- Body of a 16 inch marching bass drum. It holds two heads apart and carries two brackets and a vent.
- Datum: the drum's axis and the shell's mid-depth. Angles run anticlockwise, seen from the front, with the top at 90 degrees. The playing edges lie 172.5 mm either side.
- Heads fit an outside diameter of 400 to 403.4 mm. The film bends over the edge and turns down outside.
- Four M6 bracket screws pass through radially, at 71 and 109 degrees, 40 mm either side of mid-depth.
- A vent with a 6.8 mm tail passes through at 214 degrees, 90 mm towards the rear.
- Loads: 6 kN of even compression along the axis, and 200 N outward on each pair of screws.
- Outdoors in sun and rain; glossy white.
- At most 2 kg.
- 1,500 a year.

The edge decides the wall. It needs a 3 mm bevel at 45 degrees inside and a 2 mm radius outside, so that the film bends over a smooth crown. With 1 mm of flat between them, that makes 6 mm.

I use plywood: six cross-grained 1 mm veneers, glued in a heated round mould with their joints staggered. At about 680 kg/m³ the shell weighs just under 1.8 kg; eight plies would weigh 2.3 kg. The 6 kN gives only 0.8 MPa on the wall's section.

The outside is 403 mm, near the top of the heads' range. The tube is glued up long, then each end is faced and shaped to the same profile, 345 mm apart. Screw holes are 6.6 mm and the vent hole 7 mm. They are drilled before the white lacquer goes on, so that their edges are sealed too.

The part in CadQuery (millimetres):

```python
"""Shell."""

import cadquery as cq

SHELL_R, SHELL_DEPTH = 201.5, 345
PLIES, PLY_T = 6, 1  # cross-grained veneers, glued up in a round mould with their joints staggered
SHELL_WALL = PLIES * PLY_T
EDGE_R, EDGE_BEVEL = 2, 3  # bearing edge: round outside, 45 degrees inside
BRACKET_ANGLES = [90 - 19, 90 + 19]
SCREW_PITCH, SCREW_HOLE = 80, 6.6
VENT_ANGLE = 214
VENT_Z = -90
VENT_HOLE = 7


def radial(angle, r, z=0):
    """A place at radius r whose z axis points outward and whose x axis points to the rear."""
    return cq.Location((0, 0, 0), (0, 0, 1), angle) * cq.Location((r, 0, z), (0, 1, 0), 90)


SCREW_PLACES = [(a, s * SCREW_PITCH / 2) for a in BRACKET_ANGLES for s in (1, -1)]
SHELL_HOLES = [(a, z, SCREW_HOLE) for a, z in SCREW_PLACES] + [(VENT_ANGLE, VENT_Z, VENT_HOLE)]

shell = (
    cq.Workplane("XY")
    .circle(SHELL_R)
    .circle(SHELL_R - SHELL_WALL)
    .extrude(SHELL_DEPTH / 2, both=True)
    .edges(cq.selectors.RadiusNthSelector(0))
    .chamfer(EDGE_BEVEL)
    .edges(cq.selectors.RadiusNthSelector(-1))
    .fillet(EDGE_R)
)
for angle, z, d in SHELL_HOLES:
    hole = cq.Workplane(cq.Plane(radial(angle, SHELL_R, z))).circle(d / 2).extrude(-2 * SHELL_WALL)
    shell = shell.cut(hole)

result = shell
```
